Design a 10 A outlet, IEC 60320 sheet F, for a rack strip: 64,000 a year. Datum: outlet centre at the face, x along the strip.

Outlets repeat every 35 mm and must link. The first meets a T with a 2.4 mm neck and a 10 x 1.5 mm head, 1.65 mm past the joint.

Channel walls stand at y ±21. Their rails lie 4.2 to 5.7 deep with tips at ±18; lips 1.2 thick run forward to 2.4 deep.

Pins: earth (2, 0), neutral (-2, 7), line (-2, -7). Contacts, 4.4 mm thick, reach 5.5 mm to one side of the pin (-x for earth, +x for the others) and 3.1 to the other, plus 0.7 float. Their shoulders bear 21.5 deep.

Bars 0.8 x 6.35 run at y 1.2, 36.6 deep, and at 5.8 and -8.2, 27.2 deep. A rear cover's 9.1 mm barbs catch at y ±14.3, 24.8 deep.

Loads: 60 N out, 100 in, 150 sideways.

The outlet holds live metal and takes the plug's loads, so I mould face, recess, nose and bar seats in one piece of PBT-GF30 V0. No joint lies between plug and rails.

The face is 41.6 mm wide and 2.2 thick, with 0.2 mm of play at each wall. Behind the rails a flange 17 mm long and 2 mm thick on each side takes the outward pull. With 30 N at 3.35 mm it sees 100 / 11.3, about 9 MPa. Four beads fit behind the lips, so a sideways tug loads both channel walls.

The nose's draft straddles the standard's size. Three chambers, 10 x 5.2 mm, open to the rear with lead-ins; the 10 mm gives the contacts their float. Beside the nose, a wall with 1.1 mm slots seats the bars from behind.

Two lugs with 9.9 mm windows catch the cover. The mould's two slides form these windows and the rail grooves. A T at one end drops into the next module's notch.

The model, in FreeCAD:

```python
"""C13 module."""

import FreeCAD as App
import Part
from FreeCAD import Vector
from math import cos, radians, sin, sqrt, tan


class C13:  # IEC 60320 sheet F. Outlines: width, height, corner radius, bevel
    pitch, border, deep, slot = 35, (29.5, 36.5), 18, (4.6, 2.4)
    nose, recess = (15.8, 23, 2, 4.5), (23.5, 31.5, 3.5, 7)
    poles = {"E": (2, 0, 0), "N": (-2, 7, 180), "L": (-2, -7, 180)}  # x, y, turn of the contact
    bar_side = -1


SIDE, WALL = 45, 1.5
INNER = SIDE / 2 - WALL
RAIL_AT = 4.2
RAIL_W = 3
LIP_T = 1.2
PLAY, DRAFT, SKIN = 0.2, 0.5, 1.5
FACE_H, FACE_T, SEAM = 2 * (INNER - PLAY), 2.2, 0.3
GROOVE = RAIL_AT + WALL + PLAY
SKIRT = 7.9
LEAD_L, LEAD_H = 2, 0.8  # the grooves' flared mouths
BEAD_L, BEAD_T, BEAD_IN = 7, RAIL_W - LIP_T - 2 * PLAY, 0.5  # four beads behind an outlet's face hook the rails' lips and tie the walls
LINK_NECK, LINK_HEAD, LINK_PLAY = 2.4, 10, 0.15  # a T on each module drops into a notch of the next
LINE_W, LINE_DEEP, LINE_R, FUNNEL = 0.8, 0.5, 1.5, 0.4  # border round each outlet; lead-in of its slots
BACK = 21.5  # depth of the back of all noses
COMB_AT, COMB_W, COMB_H, COMB_SLOT = 2, 21, 16, 1.1  # the wall beside each nose whose slots seat the bars
LUG_Y, LUG_W, LUG_H, WINDOW_H = 14.1, 14, 5.7, 3.2  # the covers' catches
HOOK_W = 9.5
STRIP = 0.61
LEAF_W = 6.2
JAW = 1.6
SPINE_X = 5.5
FLOAT = 0.7  # of a contact along its chamber: the butted row scatters in length, and grows more than the bars when warm
CHAMBER, CHAMBER_R = (SPINE_X + LEAF_W / 2 + 2 * FLOAT, 5.2), (1.3, 0.3)  # corners at the fold and at the leaves
BAR_T = 0.8
BAR_W = 6.35
BAR_AT = {"E": 15.1, "N": 5.7, "L": 5.7}  # middles of the bars, behind the noses: elsewhere in the strip earth crosses behind neutral, with 3 between their edges


def behind(depth):
    return App.Placement(Vector(0, 0, -depth), App.Rotation())


def rect(w, h, x=0, y=0):
    """The corners of a rectangle round x, y."""
    return [(x - w / 2, y - h / 2), (x + w / 2, y - h / 2), (x + w / 2, y + h / 2), (x - w / 2, y + h / 2)]


def outline(points, radii=None):
    """A closed wire; radii round its corners, one for each point."""
    points = [Vector(*p) for p in points]
    if radii is None:
        return Part.makePolygon(points + points[:1])
    corners = []
    for before, point, after, r in zip(points[-1:] + points[:-1], points, points[1:] + points[:1], radii):
        a, b = (before - point).normalize(), (after - point).normalize()
        half = a.getAngle(b) / 2
        corners.append((
            point + a * (r / tan(half)),
            point + (a + b).normalize() * (r / sin(half) - r),
            point + b * (r / tan(half))))
    edges = []
    for corner, following in zip(corners, corners[1:] + corners[:1]):
        edges.append(Part.Arc(*corner).toShape())
        edges.append(Part.LineSegment(corner[2], following[0]).toShape())
    return Part.Wire(edges)


def drafted(near, place, amount, taper=DRAFT):
    """Extrude a wire with draft, keeping its sharp corners sharp."""
    far = near.makeOffset2D(-abs(amount) * tan(radians(taper)), 2).Wires[0]
    far.translate(Vector(0, 0, amount))
    solid = Part.makeLoft([near, far], True)
    solid.Placement = place
    return solid


def side_cores(flange, web):
    """What the mould's two slides form: the grooves for the rails and the windows for the cover's hooks."""
    mouth = flange / 2 + 0.5
    groove = outline([
        (mouth, -FACE_T), (-mouth, -FACE_T), (-mouth, -GROOVE - LEAD_H), (LEAD_L - mouth, -GROOVE),
        (mouth - LEAD_L, -GROOVE), (mouth, -GROOVE - LEAD_H)])
    window = outline(rect(HOOK_W + 2 * PLAY, WINDOW_H, 0, -BACK - PLAY - WINDOW_H / 2))
    sideways = App.Rotation(Vector(1, 0, 0), 90)
    groove_at = App.Placement(Vector(0, -(web + SKIN + PLAY), 0), sideways)
    window_at = App.Placement(Vector(0, -(LUG_Y - SKIN), 0), sideways)
    cores = drafted(groove, groove_at, 20, -DRAFT).fuse(drafted(window, window_at, 20, -DRAFT))
    return cores.fuse(cores.mirror(Vector(0, 0, 0), Vector(0, 1, 0)))


def frame(length, web, flange):
    """The face and skirt that all modules have. flange: the length that reaches behind the rails."""
    end, side = length / 2, web + SKIN + 1.5 * PLAY
    profile = [
        (-end, -FACE_T), (end, -FACE_T), (end, -SEAM), (end - SEAM, 0), (SEAM - end, 0), (-end, -SEAM), (-end, -FACE_T)]
    face = Part.Face(Part.makePolygon([Vector(x, -FACE_H / 2, z) for x, z in profile])).extrude(Vector(0, FACE_H, 0))
    head = end + SKIN + LINK_PLAY
    half = [
        (head + SKIN, LINK_HEAD / 2), (head, LINK_HEAD / 2), (head, LINK_NECK / 2), (end, LINK_NECK / 2),
        (end, side), (flange / 2, side), (flange / 2, FACE_H / 2),
        (-flange / 2, FACE_H / 2), (-flange / 2, side), (-end, side)]
    skirt = outline(half + [(x, -y) for x, y in reversed(half)])
    room = outline(rect(length - 2 * SKIN, 2 * web), [0.8] * 4)
    notch = outline(rect(3 * SKIN, LINK_NECK + 2 * LINK_PLAY, -length / 2 + SKIN, 0))
    return (
        face
        .fuse(drafted(skirt, behind(FACE_T), FACE_T - SKIRT))
        .cut(drafted(room, behind(FACE_T), FACE_T - SKIRT, -DRAFT))
        .cut(drafted(notch, behind(FACE_T), FACE_T - SKIRT, -DRAFT))
    )


def keyed(w, h, r, bevel, grow=0):
    """An IEC outline; the bevelled corners lie on the earth's side."""
    x, y = w / 2 + grow, h / 2 + grow
    bevel += (2 - sqrt(2)) * grow
    points = [(x, bevel - y), (x, y - bevel), (x - bevel, y), (-x, y), (-x, -y), (x - bevel, -y)]
    return outline(points, [r + grow] * 6)


def bar_y(o, pole):
    _, y, turn = o.poles[pole]
    return y + (JAW + STRIP / 2 + o.bar_side * (STRIP + BAR_T) / 2) * cos(radians(turn))


def flange_of(o):
    return o.pitch - 2 * (BEAD_IN + BEAD_L + SKIN)


def recess(o):
    """The room round an outlet's nose, for the plug's shroud."""
    room = drafted(keyed(*o.recess), behind(0), -o.deep)
    # the nose's draft straddles the standard's size
    return room.cut(drafted(keyed(*o.nose, grow=-PLAY / 2), behind(0), -o.deep, -DRAFT))


def chambers(o):
    fold, leaves = CHAMBER_R
    chamber = outline(rect(*CHAMBER), [fold, leaves, leaves, fold])
    rooms = []
    for x, y, turn in o.poles.values():
        place = App.Placement(Vector(x, y, 0), App.Rotation(Vector(0, 0, 1), turn)) * App.Placement(
            Vector((LEAF_W / 2 - SPINE_X) / 2, 0, 0), App.Rotation())
        room = drafted(chamber, behind(FACE_T) * place, FACE_T - BACK, -DRAFT)
        # lead-in for the contacts
        room = room.fuse(drafted(chamber, behind(BACK - 2 * FUNNEL) * place, -2 * FUNNEL, -25))
        rooms.append(room)
    return rooms


o = C13

web, floor, comb_x = o.recess[1] / 2, o.deep + SKIN, o.nose[0] / 2 + COMB_AT
module = frame(o.pitch, web, flange_of(o))

# cup round the recess
module = module.fuse(drafted(keyed(*o.recess, grow=SKIN), behind(FACE_T), FACE_T - floor))

# back of the nose
module = module.fuse(drafted(keyed(*o.nose), behind(BACK), BACK - o.deep, -DRAFT))
module = module.cut(recess(o))
for room in chambers(o):
    module = module.cut(room)

for x, y, _ in o.poles.values():
    slot = Part.makeBox(*o.slot, FACE_T - FUNNEL, Vector(x - o.slot[0] / 2, y - o.slot[1] / 2, -FACE_T))
    funnel = drafted(outline(rect(*o.slot, x, y)), behind(FUNNEL), FUNNEL, -35)
    module = module.cut(slot).cut(funnel)

# border line
line = Part.Face(outline(rect(o.border[0] + LINE_W, o.border[1] + LINE_W), [LINE_R] * 4))
inside = Part.Face(outline(rect(o.border[0] - LINE_W, o.border[1] - LINE_W), [LINE_R - LINE_W] * 4))
line = line.extrude(Vector(0, 0, 2 * LINE_DEEP)).cut(inside.extrude(Vector(0, 0, 2 * LINE_DEEP)))
module = module.cut(line.translated(Vector(0, 0, -LINE_DEEP)))

bead_h = RAIL_AT - PLAY - FACE_T
bead = Part.makeBox(BEAD_L, BEAD_T, bead_h, Vector(-BEAD_L / 2, -BEAD_T / 2, -FACE_T - bead_h))
upright = [e for e in bead.Edges if abs(e.Vertexes[0].Z - e.Vertexes[1].Z) > bead_h / 2]
bead = bead.makeChamfer(BEAD_T / 3, upright)
bead_x, bead_y = (o.pitch - BEAD_L) / 2 - BEAD_IN, (FACE_H - BEAD_T) / 2
for x in (-bead_x, bead_x):
    for y in (-bead_y, bead_y):
        module = module.fuse(bead.translated(Vector(x, y, 0)))

# lugs for the cover
for y in (-LUG_Y, LUG_Y):
    lug = outline(rect(LUG_W, SKIN, 0, y))
    module = module.fuse(drafted(lug, behind(floor), floor - BACK - LUG_H))

# comb
comb = outline(rect(SKIN, COMB_W, comb_x, 0))
module = module.fuse(drafted(comb, behind(floor), floor - BACK - COMB_H))
for pole, behind_nose in BAR_AT.items():
    seat = outline(rect(2 * SKIN, COMB_SLOT, comb_x, bar_y(o, pole)))
    module = module.cut(drafted(seat, behind(BACK + behind_nose - BAR_W / 2), -COMB_H, -DRAFT))

module = module.cut(side_cores(flange_of(o), web))

result = module.removeSplitter()
Part.show(result)
```
